- Fixed part of one panel of a drone's V-tail, which steers in pitch and yaw.
- Datum: x forward; y outward along the panel from the fuselage's axis; z square to the panel; mm.
- Root rib ends at y 96. The section there is symmetric, x -629 to -836: a four-digit section 10% thick, thickened toward a trailing edge of 3.2, which makes it 22.5 thick in all.
- Carbon spar, 8 thick, at x -748, z 0, out to y 300. It is laid in from the lower face.
- Moving surface: hinge line from x -779, y 102 to x -796, y 320, close under the upper skin; it swings 28° up and 20° down. Its front face slopes 15° aft below the hinge line. Three point hinges with shanks 3 thick carry it, at y 122, 211 and 300.
- Servo mount, 48 x 34, in the lower face, centred at x -682, y 138. The servo's lead passes through the root rib at x -665, z 0.
- With its moving surface the panel must give 10 N at 20 m/s with a lift coefficient of 1.
- A propeller turns behind it: keep ahead of x -855.
- 300 a year, in dust and sun.

Ten newtons at 20 m/s and a coefficient of 1 need 10 / 245 = 0.041 m². I carry the root section outward, tapering to a chord of 155 mm at y = 327, and rake the tip back to end at y = 405. That gives about 0.051 m² with the moving surface. The trailing edge stays at x = -839, 16 mm inside the limit.

The panel is moulded bead foam, since the spar takes the bending. Everything opens to the lower face, so one mould half forms it: a 16 mm wide spar bed that a separate strip closes, the servo's pocket, a way for its lead, and the recess for the moving surface. The recess is bevelled by 15° under the hinge line; with the moving surface's own 15° that opens 30°, which leaves room for the downward swing of 20°. The three hinge holes lie across the mould's draw and are drilled afterwards. The trailing edge is kept 3.2 mm thick so that the beads fill it.

CAD program (build123d, mm):

```python
"""Tail left."""

import math
from bisect import bisect
from collections import namedtuple
from functools import cache
from itertools import accumulate
from build123d import *

TAIL = [(30, -613, -835, 0, 0), (327, -684, -839, 0, 0)]
TAIL_TIP = [TAIL[1], (343, -690, -839, 0, 0), (358, -700, -839, 0, 0), (377, -722, -839, 0, 0), (391, -751, -839, 0, 0), (400, -790, -839, 0, 0), (405, -825, -839, 0, 0)]
TAIL_FOIL = (0.1, 0)
EDGE = 3.2  # trailing edges, thick enough for the beads to fill
RIB = 12
TAIL_JOINT = 84
TAIL_SPAR_X = -748
TAIL_SPAR_D = 8
TAIL_SPAR = (12, 300)
TAIL_PLUG_X = -664
STRIP = 16
Surface = namedtuple("Surface", "rows foil part start end rod servo hinges range")  # servo: ahead of and under the hinge
RUDDER = Surface(TAIL, TAIL_FOIL, 0.725, 102, 320, 150, (92, -11), (122, 211, 300), (-20, 28))
HINGE_DEPTH, HINGE_GAP, BEVEL = 2, 0.6, 15
KNUCKLE, SHANK, SHANK_HOLE, SHANK_DROP = (3.4, 4), (3, 17.5), 3.1, {1: 12, -1: 17}  # point hinges; the shanks dip into the fixed (1) and the moving foam (-1)
SERVO_MID = (8, -20)


def block(x0, x1, y0, y1, z0, z1):
    return Solid.make_box(abs(x1 - x0), abs(y1 - y0), abs(z1 - z0), Plane((min(x0, x1), min(y0, y1), min(z0, z1))))


def rod(start, end, d):
    start, end = Vector(start), Vector(end)
    return Solid.make_cylinder(d / 2, (end - start).length, Plane(start, z_dir=end - start))


def slab(outline, y0, y1):
    """An outline of (x, z), drawn out along y."""
    return Solid.extrude(Face(Wire.make_polygon([(x, y0, z) for x, z in outline])), (0, y1 - y0, 0))


def aimed(point, along, across=None):
    """A place with its z along a direction."""
    return Plane(point, x_dir=across, z_dir=along).location


def cut(*bodies):
    for body in bodies:
        add(body, mode=Mode.SUBTRACT)


def smooth(rows, parts):
    """Rows at those parts of the length, on curves that pass through the given ones and never overshoot them."""
    steps = [math.hypot(b[0] - a[0], max(abs(v - u) for u, v in zip(a[1:4], b[1:4]))) for a, b in zip(rows, rows[1:])]
    rates = [[(v - u) / h for u, v in zip(a, b)] for a, b, h in zip(rows, rows[1:], steps)]
    slopes = [rates[0], *([2 * p * q / (p + q) if p * q > 0 else 0 for p, q in zip(a, b)] for a, b in zip(rates, rates[1:])), rates[-1]]
    marks, out = [0, *accumulate(steps)], []
    for s in (marks[-1] * f for f in parts):
        k = min(bisect(marks, s), len(steps)) - 1
        t, h = (s - marks[k]) / steps[k], steps[k]
        out.append([(1 + 2 * t) * (1 - t) ** 2 * a + t * (1 - t) ** 2 * h * p + t * t * (3 - 2 * t) * b + t * t * (t - 1) * h * q
                    for a, b, p, q in zip(rows[k], rows[k + 1], slopes[k], slopes[k + 1])])
    return out


def evenly(count):
    return [k / (count - 1) for k in range(count)]


def between(rows, at):
    """The row at that station, on a straight line between its neighbours."""
    k = min(max(bisect([r[0] for r in rows], at), 1), len(rows) - 1)
    t = (at - rows[k - 1][0]) / (rows[k][0] - rows[k - 1][0])
    return [a + (b - a) * t for a, b in zip(rows[k - 1], rows[k])]


def foil_point(row, foil, part, side, lift=0.0):
    """x and z at that part of the chord, on the upper (1) or lower (-1) skin of a four-digit section."""
    _, front, rear, nose, tail = row
    chord, (thick, camber) = front - rear, foil
    half = 5 * thick * chord * (0.2969 * part ** 0.5 - 0.126 * part - 0.3516 * part ** 2 + 0.2843 * part ** 3 - 0.1036 * part ** 4)
    mean = camber * chord * (1 - ((part - 0.4) / (0.4 if part < 0.4 else 0.6)) ** 2)
    return front - part * chord, nose + (tail - nose) * part + mean + side * (half + EDGE / 2 * part ** 0.5 + lift)


def foil_curve(row, foil, depth=1.0):
    turns = [k / 12 * depth ** 0.5 for k in range(-12, 13)]
    points = [foil_point(row, foil, t * t, math.copysign(1, t)) for t in turns]
    return Edge.make_spline([(x, row[0], z) for x, z in points], parameters=turns)


def foil_section(row, foil):
    skin = foil_curve(row, foil)
    return Wire([skin, Edge.make_line(skin @ 1, skin @ 0)])


def panel(rows, foil, start, end):
    return Solid.make_loft([foil_section(between(rows, y), foil) for y in (start, end)], ruled=True)


def tip_rows(tip):
    return smooth(tip, evenly(12))


def tipped_panel(rows, tip, foil, start):
    return panel(rows, foil, start, tip[0][0]).fuse(Solid.make_loft([foil_section(row, foil) for row in tip_rows(tip)]))


@cache
def tail_skin():
    return tipped_panel(TAIL, TAIL_TIP, TAIL_FOIL, TAIL_JOINT + RIB)


def hinge_place(surface, y):
    """On a control surface's hinge line, under the upper skin: x forward, y along the line."""
    def point(station):
        x, z = foil_point(between(surface.rows, station), surface.foil, surface.part, 1, -HINGE_DEPTH)
        return Vector(x, station, z)
    along = (point(surface.end) - point(surface.start)).normalized()
    forward = along.cross(Vector(0, 0, 1)).normalized()
    return aimed(point(y), forward.cross(along), forward)


def leaf_places(surface, way):
    """Each hinge's shank lies along x: forward in the fixed foam (1), or aft in the control surface (-1)."""
    return [hinge_place(surface, y) * Rot(0, way * SHANK_DROP[way], 0) for y in surface.hinges]


def surface_wedge(surface, side, before=0, after=0):
    """All behind the hinge line: the control surface (-1), or the room in which it swings (1)."""
    place, gap, depth = hinge_place(surface, surface.start), side * HINGE_GAP, 45
    length = (hinge_place(surface, surface.end).position - place.position).length
    outline = [(gap, 20), (gap, -1.5), (gap + side * depth * math.tan(math.radians(BEVEL)), -1.5 - depth), (-75, -1.5 - depth), (-75, 20)]
    return place * slab(outline, -before, length + after)


def knuckle_notches(surface):
    length, width = KNUCKLE[0] / 2 + 0.8, KNUCKLE[1] / 2 + 0.4
    return [hinge_place(surface, y) * block(-length, length, -width, width, -30, 10) for y in surface.hinges]


def shank_holes(surface, way):
    """Drilled after moulding."""
    return [place * rod((0, 0, 0), (way * (SHANK[1] + 0.5), 0, 0), SHANK_HOLE) for place in leaf_places(surface, way)]


def servo_place(surface):
    return hinge_place(surface, surface.rod) * Pos(surface.servo[0], 0, surface.servo[1])


def servo_pockets(surface):
    place = servo_place(surface)
    return [place * block(SERVO_MID[0] - 24.2, SERVO_MID[0] + 24.2, SERVO_MID[1] - 17.2, SERVO_MID[1] + 17.2, -25, 6), place * block(-19, 19, -3, 8, -25, 5)]


def tail_channel():
    return rod((TAIL_SPAR_X, TAIL_JOINT, 0), (TAIL_SPAR_X, TAIL_SPAR[1] + 1, 0), TAIL_SPAR_D + 0.1)


def strip_prism():
    return block(TAIL_SPAR_X - STRIP / 2, TAIL_SPAR_X + STRIP / 2, TAIL_JOINT, TAIL_SPAR[1] + 6, -35, 0)


@cache
def tail_pockets():
    """All that is open to the lower face."""
    lead = block(TAIL_PLUG_X - 12, TAIL_PLUG_X + 3, TAIL_JOINT, 125, -35, 2.5)
    return [strip_prism(), tail_channel(), *servo_pockets(RUDDER), lead, surface_wedge(RUDDER, 1, 15, 1), *knuckle_notches(RUDDER)]


@cache
def make_tail_left():
    with BuildPart() as p:
        add(tail_skin())
        cut(*tail_pockets())
        cut(*shank_holes(RUDDER, 1))
    return p.part


result = make_tail_left()
```
